This piece joins a small ROV's claw to its arm. Datum: centre of the arm's 50 mm flange, Z forward, X across the jaws.

- Arm: 20 mm ring spigot, just under 3 mm high. Four M3 screws from behind, on a 44 mm circle, 20° either side of X at both ends, reach 4.5 mm in.
- Jaws: roots 5.6 mm thick turn about Y at X ±27.5, Z 10 and reach down to Z 2. Shoulder screws: 4.15 × 12 mm shank, M3 end, 5.4 × 2 mm head.
- Crosshead: 47.5 mm long, round-ended, the ends' lower edges rounded 3 mm, slides forward from Z 10.5. Its 13 mm hub starts at Z 0.5 and flares to 16.5 mm at Z 8.5.

Haul: 3.0 kN on each shoulder screw, back and inward. Open stop: 800 N forward in all. Jaw tips, 120 mm out, may stray 1.5 mm sideways. Sea water; 150 a year.

The haul runs from two pivots back and inward onto the flange, so I want two stiff ears on a flat foot. At 150 a year I mill it from 6061-T6 in four set-ups and hard anodise it.

The body is a slice of a 66.5 mm disc, 24 mm thick. That alone would leave 2 mm beside the 20 mm pilot bore, so a round boss of 32.5 mm stands out in the middle. A 17 mm hole clears the flared hub.

Each ear is slotted 5.76 mm wide with a 50 mm disc cutter, hence the round inner floor. Coated, the slot leaves about 0.1 mm of play and keeps the tips in line. Its floor at Z 1.5 clears the roots.

The near cheek holds 2.4 mm of shank: 1,500 / (2.4 × 4.15) = 150 MPa, against 276 MPa yield. The mounting screws see 800 / 4 = 200 N each, so 4.5 mm of engaged thread is enough.

The part in OpenSCAD (millimetres):

```openscad
// Base.

$fn = 96;
fine = 192;  // facets of the large rounds
eps = 0.01;

coat = 0.03;
bored_over = coat + 0.01;  // so that a bore comes out inside H8
pivot_x = 27.5;
pivot_z = 10;
tongue_t = 5.6;
base_d = 66.5;
base_w = 24;
base_h = 18;
floor_z = 8.5;
ears_d = 53.5;  // inside
throat_w = 47.6;
throat_r = 3;
ledge_z = 13.7;  // keeps a wall round the pivot screws
ear_r = 3;
boss_d = 32.5;
boss_blend = 3.5;
ear_gap = tongue_t + 0.16;  // greased and close: the ears take the side loads, and hold each tip within 1.4 of the middle
saw_d = 50;  // of the cutter that slots the ears
ear_floor_x = 21.5;  // lowest point of the slot's round floor
ear_floor_z = 1.5;
pilot_d = 20 + bored_over;  // 20 H8, for the ring spigot on the arm's nose; its flange backs the underside
pilot_depth = 3;
hub_hole = 17;  // clears the blend of the crosshead's hub
mount_circle = 44;  // four blind M3 in the underside
mount_angle = 20;
mount_tapped = 5.5;  // the screws go in 4.5 deep
mount_drilled = 6.3;
bore_lead_in = 0.5;
pin_d = 4.2;  // H7 in jaws and cheeks; all are greased
pin_hole = pin_d + coat;
shank_l = 12;
thread_d = 3;
thread_pitch = 0.5;
head_play = 0.2;  // the shoulder seats in the far cheek, so the head never draws the cheeks together
point_slope = tan(31);  // of a 118 degree drill
counterbore_d = 5.8;
pivot_under = 5.5;
far = 200;  // reaches past every piece

// The stepped hole for a shoulder screw, along z, with its head on the +z side of a clevis.
module screw_bore(under, width) {
    seat = under - shank_l;
    sunk = under - head_play;
    rotate_extrude()
        polygon([[0, width], [0, -width], [thread_d / 2, -width], [thread_d / 2, seat], [pin_hole / 2, seat],
                 [pin_hole / 2, sunk], [counterbore_d / 2, sunk], [counterbore_d / 2, width]]);
}

module base_plan(blend = boss_blend) {
    offset(r = -blend) offset(delta = blend) {
        square([far, base_w], center = true);
        circle(d = boss_d, $fn = fine);
    }
}

module ear_slot() {
    translate([ear_floor_x, ear_floor_z + saw_d / 2]) {
        circle(d = saw_d, $fn = fine);
        translate([0, -saw_d / 2]) square(saw_d);
    }
}

// A blind M3 hole, from the underside.
module mount_bore() {
    core_r = (thread_d - thread_pitch) / 2;
    rotate_extrude()
        polygon([[0, -eps], [thread_d / 2, -eps], [thread_d / 2, mount_tapped], [core_r, mount_tapped],
                 [core_r, mount_drilled], [0, mount_drilled + core_r * point_slope]]);
}

// The pilot and the hub's hole, with their lead-ins.
module hub_bore() {
    pilot_r = pilot_d / 2;
    hub_r = hub_hole / 2;
    rotate_extrude($fn = fine)
        polygon([[0, -eps], [pilot_r + bore_lead_in + eps, -eps], [pilot_r, bore_lead_in], [pilot_r, pilot_depth],
                 [hub_r, pilot_depth], [hub_r, floor_z - bore_lead_in], [hub_r + bore_lead_in + eps, floor_z + eps],
                 [0, floor_z + eps]]);
}

// Half the section of the round blank: the disc and its raised rim.
module section() {
    square([base_d / 2 - ear_r, ledge_z]);
    offset(r = ear_r) offset(delta = -ear_r)
        translate([ears_d / 2, 0]) square([(base_d - ears_d) / 2, base_h]);
}

module throat() {
    offset(r = throat_r) offset(delta = -throat_r)
        translate([-throat_w / 2, floor_z]) square([throat_w, base_h]);
}

difference() {
    intersection() {
        rotate_extrude($fn = fine) section();
        translate([0, 0, -eps]) linear_extrude(base_h + 2 * eps) base_plan();
    }
    rotate([90, 0, 0]) linear_extrude(2 * boss_d, center = true) throat();
    hub_bore();
    for (end = [0, 180], side = [-1, 1])
        rotate([0, 0, end + side * mount_angle]) translate([mount_circle / 2, 0, 0]) mount_bore();
    // The screw at +X enters from -Y, the one at -X from +Y.
    for (turn = [0, 180]) rotate([0, 0, turn]) {
        rotate([90, 0, 0]) linear_extrude(ear_gap, center = true) ear_slot();
        translate([pivot_x, 0, pivot_z]) rotate([90, 0, 0]) screw_bore(pivot_under, base_w);
    }
}
```
